A mobile robot's safety scanner looks out through a level slot that runs round the nose of its sheet-steel hood. The slot needs a back wall, so that chips and coolant stay out of the electrics.

Measure from the scanner's upright axis.
- The slot's floor and ceiling are steel sheets, 54 mm apart.
- On each side the slot ends 159 mm behind the axis, at the cut edge of the hood's skin. The skins' inner faces lie 243.5 mm to left and right.
- The scanner's body is 60 mm square.
- A battery, 176 mm wide, begins 61 mm behind the axis. Frame posts begin 96 mm behind it, 98 to 138 mm out.

The scanner must see at least 100° to each side of straight ahead. The wall is welded in and painted with the hood. We build 100 a year.

The view decides the shape. The middle of the wall is flat, 204 mm wide, and stands 34 mm behind the axis: 4 mm clear of the scanner's body and well ahead of the battery. Run straight out to a square corner, it would cut the view at about 99°. Corners of 120 mm radius fall away from the beam and open it to 106° a side, and they still pass outside the posts.

At each end a return, bent outward, closes the gap of about 20 mm to the skin. Its front lies flush with the skin's cut edge, so the weld can be ground smooth.

It is one strip of 1.5 mm DC01, 54 mm high, which welds and paints like the hood round it. The laser cuts it, and the returns are bent on the brake. Rolls can't then make the two large corners: each return stands about 20 mm out on the curve's outer side, 3.5 mm from where the curve begins, and keeps them away. So the brake presses each corner too, in nine strokes of 10° over a narrow die, from the return inward. No tool has to be made.

CAD program (OpenSCAD, mm):

```openscad
// Slot wall. +x is forward; the scanner's axis stands at x = 356, y = 0, and z = 0 is the slot's floor.

$fn = 360;

SKIN = 1.5;
HALF_WIDTH = 245;
SLOT_X = 197;
SLOT_LOW = 202;
SLOT_HIGH = 256;
SLOT_WALL_X = 322;
SLOT_WALL_R = 120;
RETURN = 20;

function reverse(points) = [for (i = [len(points) - 1 : -1 : 0]) points[i]];

function arc(centre, r, first, last) =
    let (steps = $fn / 4)
    [for (i = [0 : steps])
        let (angle = first + (last - first) * i / steps)
        centre + r * [cos(angle), sin(angle)]];

// Half of the line that runs inset from the sheet's right face, from its -y end to the last bend before the middle.
function half_trace(inset) = concat(
    [[SLOT_X - inset, SKIN - HALF_WIDTH]],
    arc([SLOT_X + SKIN, SKIN + RETURN - HALF_WIDTH], SKIN + inset, 180, 90),
    arc([SLOT_WALL_X - SLOT_WALL_R, 2 * SKIN + RETURN + SLOT_WALL_R - HALF_WIDTH],
        SLOT_WALL_R - inset, -90, 0)
);

function trace(inset) =
    let (half = half_trace(inset))
    concat(half, [for (p = reverse(half)) [p.x, -p.y]]);

// The section of the bent sheet.
module band() {
    polygon(concat(trace(0), reverse(trace(SKIN))));
}

linear_extrude(height = SLOT_HIGH - SLOT_LOW)
    band();
```
